We need the chassis of a 165 mm woofer that sits in a closed can, 20,000 a year. All depths run back from the front face of its flange.

It is held from the front by four 3.5 mm screws on a 156 mm circle, over a foam ring of 139 to 149 mm, and passes a 138 mm opening 3 mm back. The surround is glued to the flange out to 148 mm diameter. The spider, 86 mm across, is glued at depth 31 and needs 6 mm free behind it. A steel top plate, 76 mm across, is fixed at depth 38 with the rest of the motor behind it, about 0.7 kg in all. The 26.6 mm coil passes through the middle. Air from the back of the cone, about 125 cm² in area, must flow freely into the can.

The motor's top plate is steel, so a steel basket can be welded to it. I press it from 1 mm DC01 sheet in two draws and zinc plate it after welding.

The flange is 167 mm across, which leaves 3.5 mm of metal outside the 4 mm screw holes. From there a cone runs in to a flat shelf at depth 31 for the spider, then steps back to a floor whose front is at depth 37. That step gives the spider its 6 mm. The floor's 32 mm hole clears the coil by 2.7 mm a side.

Ten 25 mm vents in the conical wall open 49 cm², about 39% of the cone's area, and leave webs of about 10 mm to carry the motor. They are pierced after drawing, so they stay round. Bends have a 3 mm radius, which suits the draw and leaves flat glue lands.

The part in CadQuery (millimetres):

```python
"""Basket."""

import math
import cadquery as cq

DRIVER_PCD = 156
SCREW_HOLE = 4
BASKET_D, BASKET_T, BASKET_BEND_R, BASKET_H, BASKET_HOLE = 167, 1, 3, 38, 32
MOUTH_R, SHELF_OUT, SHELF_IN, SHELF_Z, FLOOR_R = 68, 45, 36.5, 31, 34
VENTS, VENT_D = 10, 25


def polar(r, degrees):
    return r * math.cos(math.radians(degrees)), r * math.sin(math.radians(degrees))


DRIVER_SCREWS = [polar(DRIVER_PCD / 2, 45 + 90 * k) for k in range(4)]


def thin_wall(line, t, bend_r):
    """A round shell, t thick behind a line of (r, z) that runs outward."""
    angles = [math.atan2(z1 - z0, r1 - r0) for (r0, z0), (r1, z1) in zip(line, line[1:])]
    back, bends = [], []
    for (r, z), a, b in zip(line, angles[:1] + angles, angles + angles[-1:]):
        miter, middle = t / math.cos((b - a) / 2), (a + b) / 2
        back.append((r - miter * math.sin(middle), z + miter * math.cos(middle)))
        if a != b:
            bends += [((r, z), bend_r), (back[-1], bend_r + math.copysign(t, a - b))]

    profile = cq.Sketch().polygon([*line, *reversed(back), line[0]])
    for (r, z), radius in bends:
        corner = cq.selectors.NearestToPointSelector((r, z, 0))
        profile = profile.reset().vertices(corner).fillet(radius)
    return cq.Workplane("XZ").placeSketch(profile.reset()).revolve(360, (0, 0, 0), (0, 1, 0))


def basket_line(inner_r, outer_r):
    floor_z = BASKET_H - BASKET_T
    return [(inner_r, floor_z), (FLOOR_R, floor_z), (SHELF_IN, SHELF_Z), (SHELF_OUT, SHELF_Z), (MOUTH_R, 0), (outer_r, 0)]


def vent_planes(count=VENTS, inner=(SHELF_OUT, SHELF_Z), outer=(MOUTH_R, 0)):
    """The middle of each vent, square to the conical wall between two points of (r, z)."""
    (r0, z0), (r1, z1) = inner, outer
    slope = math.atan2(z0 - z1, r1 - r0)
    return [
        cq.Plane(
            origin=(*polar((r0 + r1) / 2, angle), (z0 + z1) / 2),
            xDir=(*polar(1, angle + 90), 0),
            normal=(*polar(math.sin(slope), angle), math.cos(slope)),
        )
        for angle in (k * 360 / count for k in range(count))
    ]


basket = thin_wall(basket_line(BASKET_HOLE / 2, BASKET_D / 2), BASKET_T, BASKET_BEND_R)
for plane in vent_planes():
    basket = basket.cut(cq.Workplane(plane).circle(VENT_D / 2).extrude(5 * BASKET_T, both=True))
basket = basket.cut(
    cq.Workplane("XY").pushPoints(DRIVER_SCREWS).circle(SCREW_HOLE / 2).extrude(BASKET_H, both=True)
)

result = basket
```
